A robot arm's joint motor is built from a bare stator and rotor; this housing makes a motor of them.
Datum: mounting face; depths behind it, in mm.
- Stator: 60 diameter, from 10.5 to 60.5 deep, bonded in.
- Front bearing: 37 outside, 7 wide, from 2 deep; it locates the rotor, on the stator's axis.
- End shield: slides into the stator's bore from 62 deep, until its collar meets the housing's rear end, 69.5 deep. Three M3 countersunk screws, radial, 65 deep, hold it against 2 N·m of brake torque.
- Mounting: four M4 screws on a 75 circle. In one joint it centres in a 38 bore in front; in the other it hangs in a 67 bore, 85 at the face, and is shifted 1 mm to tension a belt.
- It must lead off the stator's heat.
- 240 a year.

Rotor and stator must share one axis, so the stator's bore and the bearing's seat are turned in one chucking, from 6061 bar. Aluminium also carries the heat to the flange.

The bore is 60.04 mm, room for the adhesive, and runs on to the rear, where it centres the end shield too. The bearing seat is 0.01 mm under the ring's 37 mm and ends at a lip. Outside, the body is 66 mm; that leaves a wall of 3 mm and room to shift in the 67 mm bore.

The flange is 84 mm across and 6 mm thick. Its four holes are 5 mm for M4 screws, which gives the 1 mm of belt travel. A 1.5 mm high spigot of 37.96 mm centres the motor where there is no belt.

The three radial holes are countersunk, so that no head stands out and catches in the bore.

The model, in CadQuery:

```python
"""Large motor housing."""

import math
import cadquery as cq

FIT = 0.04
RING_FIT = 0.01
BELT_SET = 1  # travel of a motor that tensions its belt
HEAD_SINK = 0.2


class Motor:
    """A frameless servo kit in its housing. The flange's face is z = 0, the shaft points to +z."""
    flange = 84
    flange_t = 6
    circle = 75
    screw = 4
    body = 66
    stator = 60
    stack = 50
    bearing = (25, 37, 7)  # bore, outside, width
    lip = 2
    spigot = 38
    collar = 1.5  # of the end shield, behind the housing
    shield_screw = (3, 8)  # three hold the end shield, through the housing's wall

    stator_z = -lip - bearing[2] - 1.5
    shield_z = stator_z - stack - 1.5
    brake_z = shield_z - bearing[2] - 2
    housing_z = brake_z + collar


CLEARANCE = {2: 2.4, 2.5: 2.9, 3: 3.4, 4: 4.5, 5: 5.5, 6: 6.6, 8: 9, 10: 11, 12: 13.5}
SUNK_HEAD = 2.24


def turn(profile):
    """A body of revolution about z through (diameter, z) points."""
    points = [(d / 2, z) for d, z in profile]
    return cq.Workplane("XZ").polyline(points).close().revolve(360, (0, 0, 0), (0, 1, 0))


def shield_spots(m):
    """On the housing's outside, turned so that the screws miss the end shield's other holes, for the brake's screws and the winding's lead."""
    r, z = (m.body - FIT) / 2 - HEAD_SINK, m.shield_z - m.shield_screw[0]
    directions = [(math.cos(math.radians(angle)), math.sin(math.radians(angle))) for angle in (60, 180, 300)]
    return [cq.Plane(origin=(r * x, r * y, z), xDir=(0, 0, 1), normal=(x, y, 0)) for x, y in directions]


m = Motor

spigot, pilot, outer, neck = m.spigot - FIT, m.body - FIT, m.bearing[1] - RING_FIT, m.bearing[1] - 3.5
housing = turn([
    (neck, 1.5), (spigot - 0.8, 1.5), (spigot, 1.1), (spigot, 0), (m.flange, 0), (m.flange, -m.flange_t), (pilot, -m.flange_t), (pilot, m.housing_z + 0.3),
    (pilot - 0.6, m.housing_z), (m.stator + FIT + 0.6, m.housing_z), (m.stator + FIT, m.housing_z + 0.3), (m.stator + FIT, m.stator_z), (outer + 1, m.stator_z),
    (outer, m.stator_z + 0.5), (outer, -m.lip), (neck, -m.lip)])
housing = (
    housing.copyWorkplane(cq.Workplane("XY"))
    .polarArray(m.circle / 2, 45, 360, 4)
    .hole(m.screw + BELT_SET, m.flange_t)
)
d = m.shield_screw[0]
for spot in shield_spots(m):
    housing = (
        housing.copyWorkplane(cq.Workplane(spot).workplane(offset=0.5))
        .pushPoints([(0, 0)])
        .cskHole(CLEARANCE[d], SUNK_HEAD * d + 1, 90, 2 * d + 0.5)
    )

result = housing
```
